- Soft end stop for a robot's elbow: a boss on the lower arm swings against it.
- Datum: the housing's flat seat, heights from it; radii from the elbow's axis.
- The boss spans radii 169 to 211 mm and heights 3 to 27 mm, where it joins the arm.
- An iron lug stands on the seat behind the pad and takes the push. At the end of normal travel the boss is 25 mm from the lug; it mustn't touch the pad before that.
- At teaching speed it must absorb 10 J without damage, time after time. The boss must never strike metal fixings.
- Oil, grease and coolant. It is changed on site, from the seat's open side.
- Needed: 400 a year, one for each end of travel.

The lug takes the force, so the pad can be a plain block of polyurethane, 95 Shore A, milled from stock. At 400 a year a mould isn't called for.

It is 20 mm thick in the direction of the blow, which leaves 5 mm before the boss touches it. It is 44 mm long, to cover the boss's 42 mm, and 24 mm high, 3 mm short of the arm's face. Boss and pad overlap over 42 × 21 = 882 mm². Stopping 10 J within 3 mm takes a peak of 2 × 10/0.003 = 6.7 kN, or 7.6 MPa on the struck face. Behind it the counterbores, 10 mm wide and 19 mm deep, leave 882 − 2 × 10 × 19 = 502 mm², which sees 13 MPa; that squeeze is to be tested.

Two M5 screws only keep the pad in place. Their heads sit on a 5 mm floor, 14 mm below the open side. The holes are set 2.5 mm toward the lug, which leaves 7.5 mm of solid material between the struck face and the counterbores.

That doesn't keep the boss off steel screws in a crash at full speed. Their heads stand in its path, 8.25 mm behind the struck face. At 85° a second (1.48 rad/s) the robot's 210 kg load, 1.54 m from the elbow's axis, alone brings ½ × 210 × (1.48 × 1.54)² = 550 J. Stopping that within 8.25 mm takes a mean of 67 kN, or 76 MPa, which crushes the pad. So the two screws are M5 × 12 in polyamide, which is strong enough to keep the pad in place. They come with each pad, so that no steel ones go in on site. The 3 mm squeeze moves the pad about 1 mm toward the lug where they stand, so it is tested with them in.

The part in CadQuery (millimetres):

```python
"""Elbow pad. The origin lies on the seat, 190 mm from the elbow's axis; x runs along the radius, y toward the lug, and z up from the seat."""

import cadquery as cq

CLEARANCE = {3: 3.4, 4: 4.5, 5: 5.5, 6: 6.6, 8: 9, 10: 11, 12: 13.5, 16: 17.5, 20: 22}
COUNTERBORE = {5: 10, 6: 11, 8: 14.5, 10: 17.5, 12: 20, 16: 25}

ELBOW_PAD = (44, 20, 24)
length, thickness, height = ELBOW_PAD

# screws in polyamide, since their heads stand in the boss's path
size, spacing, grip = 5, 20, 5

result = (
    cq.Workplane("XY")
    .box(length, thickness, height, centered=(True, True, False))
    .edges("|Z")
    .fillet(2)
    .faces(">Z")
    .workplane(origin=(0, 0, 0))
    .pushPoints([(-spacing / 2, 2.5), (spacing / 2, 2.5)])
    .cboreHole(CLEARANCE[size], COUNTERBORE[size], height - grip)
)
```
